Two meshing gear arms and two pairs of links make a small robot's gripper, and this part holds all their fixed pivots in true position. With the datum midway between the gears, x right and y rear, the driven gear (module 1.5) turns on a bush with a 9 mm press seat at (15, 0) and its mate on one with a 5 mm seat at (-15, 0); the links need 5 mm seats at (±5, -18.5), where bushes with spigots 1.4 long go in from both faces. It hangs from M3 posts at (±25, 16.5) and a third on the mate gear's bush, a jam puts up to 70 N sideways on a pivot, and we build ten a year.

The gear mesh depends on the distance between two holes, so all the pivots belong in one flat plate. I laser the outline from 6061-T6, then ream the four seats to H7: three of 5 mm and one of 9. The laser alone wouldn't give a hole fit for a press seat.

The plate is 3 mm thick. Two 1.4 spigots meeting in one hole need 2.8, so that is the least standard sheet that takes them. At 70 N a spigot presses on its hole with 70 / (5 x 1.4) = 10 MPa, far below what the alloy takes.

The outline simply follows the six holes. It is 60 wide at the posts, narrows to 18 at the front round the link pivots, and is cut back between the posts at the rear. Corners are rounded to 3 mm. The post holes are 3.4 clearance, because the bushes do the locating.

The model, in build123d:

```python
"""Claw base. The origin lies between the two gears."""

from build123d import *

M3_CLEAR = 3.4
PLATE_T = 3
MODULE = 1.5
TEETH = 20
GEAR_X, GEAR_Y = MODULE * TEETH / 2, 22.5
KNUCKLE = (10, 18.5)  # from a finger's middle bolt to its rear bolt
LINK_X, LINK_Y = GEAR_X - KNUCKLE[0], GEAR_Y - KNUCKLE[1]
PIVOT_D = 5
DRIVE_SEAT_D = 9
CLAW_POST = (25, 16.5)
CLAW_OUTLINE = [(9, -23), (13, -13), (24, -2), (30, 12), (30, 21.5), (19, 21.5), (12, 10)]
UP = (0, 0, 1)
SIDES = (1, -1)  # right, left


def both_halves(half):
    return half + [(-x, y) for x, y in reversed(half)]


def mirrored(x, y):
    return [(side * x, y) for side in SIDES]


BASE_BORES = {PIVOT_D: [*mirrored(LINK_X, LINK_Y - GEAR_Y), (-GEAR_X, 0)], DRIVE_SEAT_D: [(GEAR_X, 0)]}  # reamed H7
outline = both_halves(CLAW_OUTLINE)
radius = 3
thickness = PLATE_T
holes = [(M3_CLEAR, mirrored(*CLAW_POST)), *BASE_BORES.items()]

with BuildPart() as flat:
    with BuildSketch() as face:
        Polygon(*outline, align=None)
        fillet(face.vertices(), radius)
        for diameter, places in holes:
            with Locations(*places):
                Circle(diameter / 2, mode=Mode.SUBTRACT)
    extrude(amount=thickness, dir=UP)

result = flat.part
```
